One jaw of a timber grapple swings on this pin. From the frame's middle plane, the pin is held on each side in 50 mm reamed holes between 150 and 174 mm, and the jaw's two 50 mm bushes run on it between 117.5 and 147.5 mm. Rolling tolerance can make the frame's plates up to 1.5 mm thicker in total. When the jaw presses on a stump, up to 225 kN act across the pin, half on each bush. It is put in from the rear and must neither turn nor creep out; a fixed keeper on the rear face, 10 mm high, has its flat side 26.5 mm from the pin's axis. The joint is greased but works in mud and rain. 150 a year.

Each bush puts 112.5 kN on the pin, 29.5 mm from the middle of its support. That is 3.3 kN m, or 272 MPa in a 49.92 mm journal. Hardened and tempered 42CrMo4 carries this easily, and ground chrome resists mud at the bushes.

The pin is turned with a 62 × 10 mm head. A flat on the head, 26 mm from the axis, lies 0.5 mm from the keeper and stops rotation.

At the front an M40 × 1.5 thread takes a self-locking round nut. The shoulder is 349.6 mm from the head, against 348 mm over the plates. The nut therefore still seats on the shoulder when the plates are thick, and never clamps the frame.

Round reliefs of 1.5 mm radius replace sharp corners under the head and at the thread.

The part in CadQuery (millimetres):

```python
"""Main pin. The nut seats on its shoulder.

z runs to the front from the underside of the head, which lies 174.8 mm behind the frame's middle plane when the pin's float is shared equally.
"""

import cadquery as cq

PIN_PLAY = 0.08  # off a pin, with room for its chrome
LEAD_IN = 1
MAIN_D = 50
MAIN_THREAD = 40
MAIN_HEAD = (62, 10)
MAIN_FLAT = 26
MAIN_NUT = (58, 14)
PIN_RELIEF = 3
PIN_PROUD = 4
MAIN_FLOAT = 0.8  # at each end of the main pin: its nut reaches the shoulder, with the frame's four plates rolled thick
CHEEK_T = 12
FRAME_HALF = 150
CHEEK_Y = FRAME_HALF + CHEEK_T
DOUBLER_T = 12
DOUBLER_Y = CHEEK_Y + DOUBLER_T

MAIN_SHOULDER = 2 * (DOUBLER_Y + MAIN_FLOAT)
MAIN_END = MAIN_SHOULDER + MAIN_NUT[1] + PIN_PROUD

head_d, head_t = MAIN_HEAD
head_r = head_d / 2
journal_r = (MAIN_D - PIN_PLAY) / 2
thread_r = MAIN_THREAD / 2
relief_r = PIN_RELIEF / 2

# half section, with round reliefs at the feet of the journal and the thread
pin = (
    cq.Workplane("XZ")
    .moveTo(0, -head_t)
    .lineTo(head_r - 1.5, -head_t)
    .lineTo(head_r, -head_t + 1.5)
    .lineTo(head_r, 0)
    .lineTo(journal_r, 0)
    .threePointArc((journal_r - relief_r, relief_r), (journal_r, PIN_RELIEF))
    .lineTo(journal_r, MAIN_SHOULDER - LEAD_IN)
    .lineTo(journal_r - LEAD_IN, MAIN_SHOULDER)
    .lineTo(thread_r, MAIN_SHOULDER)
    .threePointArc((thread_r - relief_r, MAIN_SHOULDER + relief_r), (thread_r, MAIN_SHOULDER + PIN_RELIEF))
    .lineTo(thread_r, MAIN_END - 2)
    .lineTo(thread_r - 2, MAIN_END)
    .lineTo(0, MAIN_END)
    .close()
    .revolve(360, (0, 0, 0), (0, 1, 0))
)

# the flat of the head lies against a keeper
keeper_side = cq.Workplane("XY", origin=(MAIN_FLAT, 0, -head_t)).box(head_d, head_d, head_t, centered=(False, True, False))

result = pin.cut(keeper_side)
```
